Every actuator has to show its ratings and wiring on the outside, where an installer can read all of it from one spot. The print needs at least 2,200 mm2. It goes on the housing's moulded plastic sleeve, 100 mm in diameter, which is smooth from 0.3 to 46 mm above its lower rim and grooved above that. Hands, damp and cleaning cloths will reach it in the plant room; 10,000 are needed a year.

A film that sticks to the curve is enough, since it carries no load. PET keeps its print in damp and under a cloth, where paper would not. At 0.3 mm thick it bends round the 50 mm radius with a strain of only 0.3 %, so it has little urge to lift at its ends.

I make it 100 x 26 mm, or 2,600 mm2. The 26 mm sits well within the smooth band and leaves room above and below for a label that is laid on by hand. Along the curve, 100 mm covers about 114 degrees of the sleeve, so both ends can be seen from the front.

The corners are rounded with 2 mm, because a sharp corner is where a label starts to peel. A steel-rule die cuts the outline from printed film.

The part in CadQuery (millimetres):

```python
"""Rating plate. Self-adhesive film, as it lies on the sleeve, centred on +X.

Z is the sleeve's axis; z = 0 is the film's mid-height, 29.8 above the sleeve's lower rim.
"""

import math
import cadquery as cq

BODY_R = 50
LABEL_L = 100
LABEL_H = 26
LABEL_T = 0.3
LABEL_CORNER = 2

middle = BODY_R + LABEL_T / 2
half = LABEL_L / 2 / middle
plate = (
    cq.Workplane("XZ")
    .center(middle, 0)
    .rect(LABEL_T, LABEL_H)
    .revolve(2 * math.degrees(half), (-middle, 0), (-middle, 1))
    .rotate((0, 0, 0), (0, 0, 1), -math.degrees(half))
    .edges()
    .filter(lambda edge: edge.Length() < 2 * LABEL_T)
    .fillet(LABEL_CORNER)
)

result = plate
```
